A brass pinion drives each rear wheel's axle through this gear, at 6:1. The pinion has 12 teeth of module 0.5 at 20°, with a profile shift of +0.3, and runs at 21 mm centres. Measured outward from the face of the axle's bearing, it covers 2 to 7 mm. The axle is 4.99 mm thick, and a spring pin, 1.5 × 12 mm, crosses it at 11.1 mm. The next part on the axle begins at 17 mm. The gear also limits the axle's end play to 0.1 mm, and may touch only the bearing's inner ring, 7.6 mm across. It carries 0.12 N m at most and turns at about 1,250 rpm, unlubricated, in indoor dust. Two a year.

At 6:1 the 12-tooth pinion calls for 72 teeth. The pinion's shift avoids undercut, so the gear takes −0.3, which keeps the centres at 21 mm. Acetal runs dry and quietly against brass. The blank is turned and bored in one chucking, so tip and bore run true, then slotted and hobbed.

The teeth are 4 mm wide and the pinion overlaps them by 0.5 mm on each side. At 0.12 N m they carry 120 / 18 = 6.7 N, which bends them with about 8 MPa.

A nose tapers to 7 mm across, so it meets the inner ring only. The hub is 12 mm across, to match the pin's length, and has an open slot 1.9 mm wide. The slot shows the axle's cross hole while the pin is driven in. A spring pin's free ends stay 1.7 to 1.8 mm thick, so they would jam in a slot of 1.6 mm, which suits only the nominal 1.5 mm. The slot's floor lies 10.15 mm from the nose, which leaves an end play of 11.1 − 0.9 − 10.15 = 0.05 mm with the thickest pin, and 0.1 mm with the thinnest. A floor at 10.25 mm would give 0.1 mm if the pin were 1.5 mm thick all along, but with its real ends it would leave none: −0.05 mm with the thickest pin, and 0 with the thinnest.

The part in CadQuery (millimetres):

```python
"""Spur gear. z runs outward from the end of its nose, which stands up to 0.1 mm off the bearing's face."""

import math
import cadquery as cq

LEAD_IN = 0.3
MODULE = 0.5
GEAR_TEETH = 72
SHIFT = 0.3
BACKLASH = 0.05
REAR_SHOULDER_D = 7
GEAR_NOSE, GEAR_W, GEAR_HUB_D, GEAR_L, GEAR_PIN_Z, GEAR_BORE = 2.4, 4, 12, 12.5, 11, 5.02
PIN_END_D = 1.7  # the free ends of a 1.5 mm spring pin at their thinnest; the thickest are 1.8
PIN_SLOT = 1.9


def gear_outline(workplane, teeth, shift):
    """Involute teeth of 20 degrees; the first lies on +x."""
    pressure, pitch_r = math.radians(20), MODULE * teeth / 2
    base, tip, root = pitch_r * math.cos(pressure), pitch_r + MODULE * (1 + shift), pitch_r - MODULE * (1.25 - shift)
    involute = lambda r: math.tan(a := math.acos(min(base / r, 1))) - a
    thickness = MODULE * (math.pi / 2 + 2 * shift * math.tan(pressure)) - BACKLASH
    half = lambda r: thickness / (2 * pitch_r) + involute(pitch_r) - involute(r)
    polar = lambda r, a: (r * math.cos(a), r * math.sin(a))
    middle, step = (root + tip) / 2, 2 * math.pi / teeth
    outline = workplane.moveTo(*polar(root, half(root) - step))
    for k in range(teeth):
        outline = (
            outline.lineTo(*polar(root, k * step - half(root)))
            .threePointArc(polar(middle, k * step - half(middle)), polar(tip, k * step - half(tip)))
            .lineTo(*polar(tip, k * step + half(tip)))
            .threePointArc(polar(middle, k * step + half(middle)), polar(root, k * step + half(root)))
        )
    return outline.close()


toothed = gear_outline(cq.Workplane("XY", origin=(0, 0, GEAR_NOSE)), GEAR_TEETH, -SHIFT).extrude(GEAR_W)
hub = (
    cq.Workplane("XZ")
    .polyline([
        (0, 0),
        (REAR_SHOULDER_D / 2, 0),
        (REAR_SHOULDER_D / 2 + GEAR_NOSE, GEAR_NOSE),
        (GEAR_HUB_D / 2, GEAR_NOSE),
        (GEAR_HUB_D / 2, GEAR_L),
        (0, GEAR_L),
    ])
    .close()
    .revolve(360, (0, 0, 0), (0, 1, 0))
)
gear = toothed.union(hub).faces(">Z").workplane(origin=(0, 0, 0)).hole(GEAR_BORE)
gear = gear.faces("<Z or >Z").edges(cq.selectors.RadiusNthSelector(0)).chamfer(LEAD_IN)

# The open slot shows the axle's cross hole; the pin on its floor sets the end play
slot = (
    cq.Workplane("XY", origin=(0, 0, GEAR_PIN_Z - PIN_END_D / 2))
    .box(PIN_SLOT, 2 * GEAR_HUB_D, GEAR_L, centered=(True, True, False))
)

result = gear.cut(slot)
```
